This screw turns a geared motor's rotation into the piston stroke of an electronic pipette. It must hold position with the current off.

Datum is the lower face of a 623 ball bearing: bore 3 mm, width 4 mm, inner ring 5.2 mm across. On the bearing stand a gear 7.5 mm long and a disc 0.3 mm thick. Both have a 3.04 mm bore with a flat 1.02 mm from the axis, and both must turn with the screw. A bought E-clip for a 2.3 mm groove, 0.6 mm thick, closes the stack at 11.8 mm. The cell tray begins at 15 mm.

Below, an acetal nut 8 mm long, thread 4 x 0.75, travels 27 mm. Its upper end comes within 2 mm of the datum.

A spring pulls the screw down with up to 13 N while metering. Removing a tip pushes it up with 32 N and takes 14 N mm. The air around it can be damp. Quantity: 10,000 a year.

Thrust comes from both directions, so the screw needs a shoulder on each side of the bearing. Below is a collar 5 mm across and 1 mm thick. It stays within the 5.2 mm inner ring and takes the 32 N at 32 / 12.6 mm² = 2.5 MPa. Above, the clip carries the spring's pull. Its groove is 0.7 mm wide, and the spring takes up the 0.1 mm of play.

The blank is cold headed in stainless steel, which suits damp air, and its thread is rolled. The journal is then turned and the flat milled.

The thread is 35.75 mm long: 27 mm of travel, 8 mm of nut and 0.75 mm to spare, so the nut is always fully engaged. Its lead angle of 3.9° is below the 8.5° friction angle at a coefficient of 0.15, so the load cannot turn it back.

The flat starts 4 mm up and leaves the journal round in the bearing. It leaves 2.5 mm of section, where 14 N mm gives about 5 MPa.

The model, in CadQuery:

```python
"""Lead screw."""

import cadquery as cq

LEAD_D = 4
LEAD_L = 37.5
JOURNAL_D = 3
JOURNAL_L = 13.3
FLAT = 1
BEARING_W = 4
CLIP_T, CLIP_PLAY = 0.6, 0.1  # the piston spring takes up the play: the screw hangs on its clip
GEAR_L = 7.5
DISC_T = 0.3
CLIP_Z = BEARING_W + GEAR_L + DISC_T


r, j, groove = LEAD_D / 2, JOURNAL_D / 2, CLIP_Z + CLIP_T + CLIP_PLAY
screw = (
    cq.Workplane("XZ")
    .polyline([(0, -LEAD_L), (r, -LEAD_L), (r, -1), (2.5, -1), (2.5, 0), (j, 0), (j, CLIP_Z), (1.15, CLIP_Z), (1.15, groove),
               (j, groove), (j, JOURNAL_L - 0.2), (j - 0.2, JOURNAL_L), (0, JOURNAL_L)])
    .close()
    .revolve(360, (0, 0), (0, 1))
)
flat = cq.Workplane("XY", origin=(FLAT, 0, BEARING_W)).box(2, 4, JOURNAL_L, centered=(False, True, False))

result = screw.cut(flat)
```
